Please design the left side member of a small tracked sprayer's welded hull, 300 a year. Datum: x from the machine's middle, y from the tank trays' front, z from the floor.

Its outer face is x = 225. There, 40 mm square track arms butt on at y = 390, 830 and 1,270, z = 180, each located by M8 bolts 43 before and behind it at z = 173 and 195. Covers take M6 bolts at z = 382, y = 270, 560, 780, 1,070, 1,180 and 1,618. An 80 mm axle housing is lowered through it to y = 1,530, z = 262. The nose deck lies on it at z = 300, ahead of y = 200. The bumper butts on its front end at y = 20. The spray frame takes M12 bolts at y = 1,640 and 1,810, z = 305, and fills the room above z = 325 behind y = 1,720.

Downward loads: 1.1 kN at y = 2,000 and, at the peak track pull, 3.3 kN at y = 1,662. Stay 130 above ground.

The axle housing decides the section. It comes from above, so the web needs a slot open at the top: 90 wide, 5 clear all round, down to z = 217. Only 72 mm of web is left below it. The tail loads bend that place with 1.1 × 470 + 3.3 × 132 = 950 N m. A 5 mm web alone would bear 220 MPa; with a 40 mm foot bent inward along the bottom it is 155 MPa, less than half the yield of S355.

One laser-cut blank with one bend gives all this, and the holes come with the outline. The foot's underside is at z = 145.

The top edge runs at 335 and rises to 396 only in 30 mm ears at the six cover bolts. Their 8.7 mm holes take self-clinching nuts, as nobody can hold a nut inside. Ahead of y = 200 the edge drops to 300 for the deck. Behind y = 1,715 the rail becomes a tongue, topped at 324 to stay under the spray frame, with its lower edge rising toward the tail.

CAD program (CadQuery, mm):

```python
"""Left rail."""

import cadquery as cq

HULL_X, RAIL_T, RAIL_FOOT = 225, 5, 40
RAIL_Y, RAIL_Z, TONGUE_Y = (20, 1715), (145, 335), 1835
NOSE_DECK_Z = 300
TUBE = 40
BED_Z = 215
OUTRIGGER_AHEAD = 35
EAR_BOLTS = (43, (173, 195))
COVER_BOLT_Z = 382
PANEL_BOLTS = (-400, -110, 110, 400)
CONSOLE_BOLTS = (1180, 1618)
CLINCH_HOLE = 8.7  # for a self-clinching nut M6
EDGE_BREAK = 0.3  # brushed onto the cut edges that a hand meets; small pieces are tumbled instead
BOGIE_Y = (425, 865, 1305)
SPROCKET_Y = 1530
SPROCKET_Z = 262
NOSE_BACK = 200
DASH_Y = 1140
PANEL_Y = (NOSE_BACK + DASH_Y) / 2
COVER_BOLTS = [*[PANEL_Y + y for y in PANEL_BOLTS], *CONSOLE_BOLTS]
HEAD_Z = (325, 940)
DRAWBAR_Z = HEAD_Z[0] - TUBE / 2
HITCH_BOLTS = (1640, 1810)

OUTRIGGER_Y = [y - OUTRIGGER_AHEAD for y in BOGIE_Y]
EAR_Y = [y + way * EAR_BOLTS[0] for y in OUTRIGGER_Y for way in (-1, 1)]
EAR_HOLES = [(y, z) for y in EAR_Y for z in EAR_BOLTS[1]]

BEND_R = 8  # inside
BEND_X, BEND_Z = HULL_X - RAIL_T - BEND_R, RAIL_Z[0] + RAIL_T + BEND_R
TOP_Z = COVER_BOLT_Z + 14


def window(y0, y1, z0, z1):
    return cq.Workplane("YZ").center((y0 + y1) / 2, (z0 + z1) / 2).rect(y1 - y0, z1 - z0).extrude(HULL_X)


def holes(d, spots):
    return cq.Workplane("YZ").pushPoints(spots).circle(d / 2).extrude(HULL_X)


piece = (
    cq.Workplane("XZ", origin=(0, TONGUE_Y, 0))
    .moveTo(HULL_X - RAIL_FOOT, RAIL_Z[0])
    .lineTo(BEND_X, RAIL_Z[0])
    .tangentArcPoint((HULL_X, BEND_Z), relative=False)
    .lineTo(HULL_X, TOP_Z)
    .lineTo(HULL_X - RAIL_T, TOP_Z)
    .lineTo(HULL_X - RAIL_T, BEND_Z)
    .tangentArcPoint((BEND_X, RAIL_Z[0] + RAIL_T), relative=False)
    .lineTo(HULL_X - RAIL_FOOT, RAIL_Z[0] + RAIL_T)
    .close()
    .extrude(TONGUE_Y - RAIL_Y[0])
)

ears = [0, *COVER_BOLTS, TONGUE_Y]
for a, b in zip(ears, ears[1:]):
    piece = piece.cut(window(a + 15, b - 15, RAIL_Z[1], 420).edges("|X").fillet(5))

# the tongue carries the sprayer
piece = piece.cut(window(RAIL_Y[1], TONGUE_Y + 20, HEAD_Z[0] - 1, 420).edges("|X").fillet(4))
piece = piece.cut(
    cq.Workplane("YZ")
    .polyline([(RAIL_Y[1], 0), (TONGUE_Y, 0), (TONGUE_Y, DRAWBAR_Z - 25), (RAIL_Y[1], BED_Z)])
    .close()
    .extrude(HULL_X)
)

piece = piece.cut(window(0, NOSE_BACK, NOSE_DECK_Z, 400))
piece = piece.cut(
    cq.Workplane("YZ").center(SPROCKET_Y, SPROCKET_Z + 55).slot2D(200, 90, 90).extrude(HULL_X)
)

# Chamfers the outline and the openings on both faces of the sheet. Holes for fasteners keep their square edges.
piece = (
    piece.edges()
    .filter(lambda e: abs(e.Length() - RAIL_T) > 0.01)
    .filter(lambda e: abs(e.Center().x - BEND_X) > 0.01 and abs(e.Center().z - BEND_Z) > 0.01)
    .chamfer(EDGE_BREAK)
)

piece = piece.cut(holes(CLINCH_HOLE, [(y, COVER_BOLT_Z) for y in COVER_BOLTS]))
piece = piece.cut(holes(13.5, [(y, DRAWBAR_Z) for y in HITCH_BOLTS]))
piece = piece.cut(holes(9, EAR_HOLES))

result = piece
```
